This front half of an insulating pole casing, for an 80 A, 415 V breaker, supports the rotor and vents a 50 kA arc at both ends; 300,000 are needed yearly. From the rotor's axis at the joint plane (x to load, z up), it meets a 7 mm journal, a 26.2 mm rotor reaching 8.3 mm deep, 6.2 mm cranks swinging 37° clockwise from 9° below +x (and opposite) at 9.6 mm radius, 12 x 2.28 mm straps at z = ±7.64 and ±16.3, chutes 16.8 mm wide at x = ±15.5 to ±29.7, and the back half's 1.7 x 4 mm edge lips and 6 mm collars round 3 mm rivets at (-22, 17.5), (4, 17.5), (-4, -17.5) and (22, -17.5). Room is 11.1 mm deep (9.9 beyond x = -35, in the line terminal's bay), z = -21.5 to 21.9; line gas must clear a bolt at z = 9 and meet a wall at x = -37.7, while load gas enters a duct 18.4 mm wide, below z = -10.5, at x = 34.6.

The shell must insulate, guide and stand next to an arc, so it is compression moulded in BMC, which chars rather than melts. All its pockets open along the mould's pull, so no slides are needed.

At 11 mm deep it keeps 2.4 mm of wall behind the rotor and chutes. The journal runs in a 7.2 mm bore, small so that friction acts on a short radius. Two curved slots, 6.8 mm wide, pass the cranks with a few degrees to spare at each end.

The exhausts are 7.4 mm deep. The line port opens at z = 13 to 18, over the bolt, under a 3 mm hood that reaches to the wall. At the load end a 3 mm nozzle enters the duct.

Rebates 4.1 mm deep and 6.2 mm sockets take the other half's lips and collars. They align the halves and lengthen the surface path from live copper to the rivets. Recesses 1 mm deep surround the rivet holes outside.

The model, in CadQuery:

```python
"""Front shell."""

import math
import cadquery as cq

DRAFT = 0.5
THICK = 2.28
BAY = 20
AXLE, SHELL_X, SHELL_Y, SHELL_Z, CHAMBER_Y = (-13.5, 24.5), 34.5, 11, 21.5, 8.6
FRAME_RIVETS, SHELL_RIVETS, RIVET_SINK = [(-22, 17.5), (22, -17.5)], [(4, 17.5), (-4, -17.5)], 1
LIP_T, LIP_H, COLLAR_D, PORT_TOP, PORT_Y, NOZZLE_L, NOZZLE_Y = 1.7, 4, 6, 18, 7.4, 3, 9
ROTOR_D = 26.2
JOURNAL_D = 7
BOSS_D = 6.2
CRANK = 9.6
CRANK_ON = 9
OPENING, WIPE = 30, 7  # degrees; the play of the pivots takes up about 3 of the wipe
SWING = OPENING + WIPE
TIP_T = 1.5
ARM_Z = 5
STRAP_W, STRAP_R, STRAP_FACE, STRAP_END, FOLD_X, RETURN_Z = 12, 2, ARM_Z + TIP_T, 27, 11.3, 16.3
LEG_Z = STRAP_FACE + THICK / 2
RISER_X = SHELL_X + 1.35
CHUTE_X = -21.7
CHUTE_TOP = 13
SCREEN_X = -29.2
TAIL_D = 3
PLAY = 0.1
DUCT_Z = 14


def rect(x0, x1, y0, y1, corners=None, radius=0):
    """A rectangle of the side view, with the selected corners rounded."""
    face = cq.Sketch().push([((x0 + x1) / 2, (y0 + y1) / 2)]).rect(x1 - x0, y1 - y0).reset()
    if corners:
        face = face.vertices(corners).fillet(radius).reset()
    return face


def prism(sketch, depth, draft=DRAFT):
    """The sketch drawn out from the joint; it narrows with depth."""
    return cq.Workplane("XZ").placeSketch(sketch).extrude(depth, taper=draft)


def shell_pockets():
    """What the punch forms for each break: a strap slot, a way for the arm, a chute pocket and an exhaust."""
    half, deep, wall = THICK / 2 + 0.1, STRAP_W / 2 + 0.1, 2.2 - SHELL_X

    # strap slot: the fold round its core, the return and the flare at the wall
    fold = prism(
        rect(-STRAP_END - 0.2, half - FOLD_X, -RETURN_Z - half, half - LEG_Z, ">X and <Y", STRAP_R + THICK), deep
    )
    core = prism(
        rect(-RISER_X - 5, -FOLD_X - half, half - RETURN_Z, -LEG_Z - half, ">X", STRAP_R), deep, -DRAFT
    )
    strap_return = prism(rect(-RISER_X, -20, -RETURN_Z - half, half - RETURN_Z), deep)
    top_z, corner_z = 5 - RETURN_Z, half - RETURN_Z
    foot_x = wall + 0.35 * (wall + RISER_X)
    foot_z = corner_z + 0.35 * (corner_z - top_z)
    flare = (
        cq.Workplane("XZ")
        .polyline([(-RISER_X, top_z), (-RISER_X, foot_z), (foot_x, foot_z)])
        .close()
        .extrude(deep, taper=DRAFT)
    )

    arm_way = prism(rect(-17, -2, -STRAP_FACE, CHUTE_TOP), 2.8)
    chute = prism(rect(SCREEN_X - 0.7, CHUTE_X + 6.4, -STRAP_FACE, CHUTE_TOP), CHAMBER_Y)

    mouth = -SHELL_X - NOZZLE_L - 1  # at the line end the jet passes over the bolt's head
    exhaust = prism(rect(mouth, SCREEN_X, -4, PORT_TOP, ">X and >Y", 3), PORT_Y).cut(
        prism(rect(mouth - 5, wall, -10, CHUTE_TOP, ">X and >Y", 1), PORT_Y, -DRAFT)
    )
    return [fold.cut(core), strap_return, flare, arm_way, chute, exhaust]


def arc_slot(start, angle, d):
    """A curved slot, clockwise from start, whose ends stop a pin of diameter d."""
    inset = math.degrees(0.2 / CRANK)
    a0, a1 = math.radians(start - inset), math.radians(start - angle + inset)
    middle = (a0 + a1) / 2
    r = (d + 0.4) / 2

    def at(radius, a, along=0):
        return (
            radius * math.cos(a) + along * math.sin(a),
            radius * math.sin(a) - along * math.cos(a),
        )

    return (
        cq.Workplane("XZ")
        .moveTo(*at(CRANK + r, a0))
        .threePointArc(at(CRANK + r, middle), at(CRANK + r, a1))
        .threePointArc(at(CRANK, a1, r), at(CRANK - r, a1))
        .threePointArc(at(CRANK - r, middle), at(CRANK - r, a0))
        .threePointArc(at(CRANK, a0, -r), at(CRANK + r, a0))
        .close()
        .extrude(2 * SHELL_Y)
    )


shell = prism(
    rect(-SHELL_X, SHELL_X, -SHELL_Z, SHELL_Z, "(<X and <Y) or (>X and >Y)", 1), SHELL_Y
)
# nozzle into the trip housing's duct
shell = shell.union(
    prism(rect(SHELL_X - 1, SHELL_X + NOZZLE_L, -SHELL_Z, DUCT_Z - AXLE[1] - 0.2), NOZZLE_Y)
)
# hood over the line port, which meets the cover's wall
shell = shell.union(
    prism(rect(-SHELL_X - NOZZLE_L, 1 - SHELL_X, PORT_TOP + 0.5, SHELL_Z), BAY / 2 - 0.4)
)

# the rotor's chamber and the pockets of the two breaks
shell = shell.cut(cq.Workplane("XZ").circle((ROTOR_D + 0.8) / 2).extrude(CHAMBER_Y, taper=DRAFT))
for room in shell_pockets():
    for angle in (0, 180):
        shell = shell.cut(room.rotate((0, 0, 0), (0, 1, 0), angle))

# The journal's bearing is small, so that it takes little of the drive; the cranks pass through slots.
shell = shell.cut(cq.Workplane("XZ").circle((JOURNAL_D + 0.2) / 2).extrude(2 * SHELL_Y))
crank_slot = arc_slot(4 - CRANK_ON, SWING + 7, BOSS_D + 0.2)
for angle in (0, 180):
    shell = shell.cut(crank_slot.rotate((0, 0, 0), (0, 1, 0), angle))

# Rebates for the back half's lips and sockets for its collars: they pilot the halves and lengthen every creepage path to 8.
rivets = FRAME_RIVETS + SHELL_RIVETS
shell = shell.cut(
    cq.Workplane("XZ")
    .pushPoints([(0, SHELL_Z - PLAY / 2), (0, PLAY / 2 - SHELL_Z)])
    .rect(2 * (SHELL_X - 1.7 + PLAY), 2 * LIP_T + PLAY)
    .extrude(LIP_H + PLAY, taper=DRAFT)
)
shell = shell.cut(
    cq.Workplane("XZ")
    .pushPoints(rivets)
    .circle(COLLAR_D / 2 + PLAY)
    .extrude(LIP_H + PLAY, taper=DRAFT)
)

# rivet holes and room for the rivet set, from the outside
outside = cq.Workplane("ZX", origin=(0, -SHELL_Y, 0)).pushPoints([(z, x) for x, z in rivets])
shell = shell.cut(outside.circle(9.6 / 2).extrude(RIVET_SINK, taper=DRAFT))
shell = shell.cut(outside.circle((TAIL_D + 0.45) / 2).extrude(SHELL_Y - LIP_H, taper=DRAFT))

result = shell
```
